A toggle latch holds a robot's slotted column on its foot, and this part carries the latch on the column's side. The latch's mounting face must lie 22 mm off the column. Its base is 56 mm wide and 64 high, with M5 screws at 44 × 48 mm that reach 9 mm past the base. The column has two vertical slots, 40 mm apart, with M6 nuts that can sit at any height. The latch's centre is 121 mm above the floor, and a fixed post below ends at 78 mm. The latch pulls downward with 2.5 kN, 17 mm in front of its mounting face. 4,000 a year.

The part is a spacer under a steady pull, so a plain block sawn from 22 mm flat bar does the job; only holes are added. 6061 keeps the column light and takes threads well.

It's 60 mm wide and 78 high, which supports the whole latch base and ends 4 mm above the post. The pull acts 39 mm off the column and tries to tip the block about its lower edge, 39 mm below centre. With M6 screws 24 mm apart in height, the upper pair takes 97,500 × 51 / (2 × (27² + 51²)) = 0.75 kN each.

Sliding down the slots is resisted by friction alone. At 0.15 each of the four screws must clamp with 2,500 / (4 × 0.15) = 4.2 kN. Their heads lie under the latch, so the counterbores are 7.5 mm deep. The M5 threads are 11 mm deep.

The part in build123d (millimetres):

```python
"""Latch block. Lies with z away from the column and y upward.
The origin is on the column's face at the latch's centre, 121 mm above the floor."""

from build123d import *

SLOT_PITCH = 40
BLOCK_T = 22
BLOCK_W = 60
BLOCK_H = 78
BLOCK_BORE = 11
BLOCK_SINK = 7.5
LATCH_THREAD = 11
LATCH_HOLES = (44, 48)
BLOCK_HOLES = (SLOT_PITCH, 24)
THREAD = {2.5: (0.45, 2.05, 2.7), 3: (0.5, 2.5, 3.4), 4: (0.7, 3.3, 4.5), 5: (0.8, 4.2, 5.5), 6: (1, 5, 6.6), 8: (1.25, 6.8, 9), 10: (1.5, 8.5, 11)}
UP = (Align.CENTER, Align.CENTER, Align.MIN)


def grid(dx, dy):
    return [(sx * dx / 2, sy * dy / 2) for sx, sy in ((1, 1), (-1, 1), (-1, -1), (1, -1))]


def tapped_hole(d, depth):
    """A blind thread at each current location, drilled two pitches deeper."""
    pitch, core, _ = THREAD[d]
    CounterBoreHole(core / 2, d / 2, depth, depth + 2 * pitch)


with BuildPart() as block:
    Box(BLOCK_W, BLOCK_H, BLOCK_T, align=UP)
    with Locations([(x, y, BLOCK_T) for x, y in grid(*BLOCK_HOLES)]):
        CounterBoreHole(THREAD[6][2] / 2, BLOCK_BORE / 2, BLOCK_SINK)
    with Locations([(x, y, BLOCK_T) for x, y in grid(*LATCH_HOLES)]):
        tapped_hole(5, LATCH_THREAD)

result = block.part
```
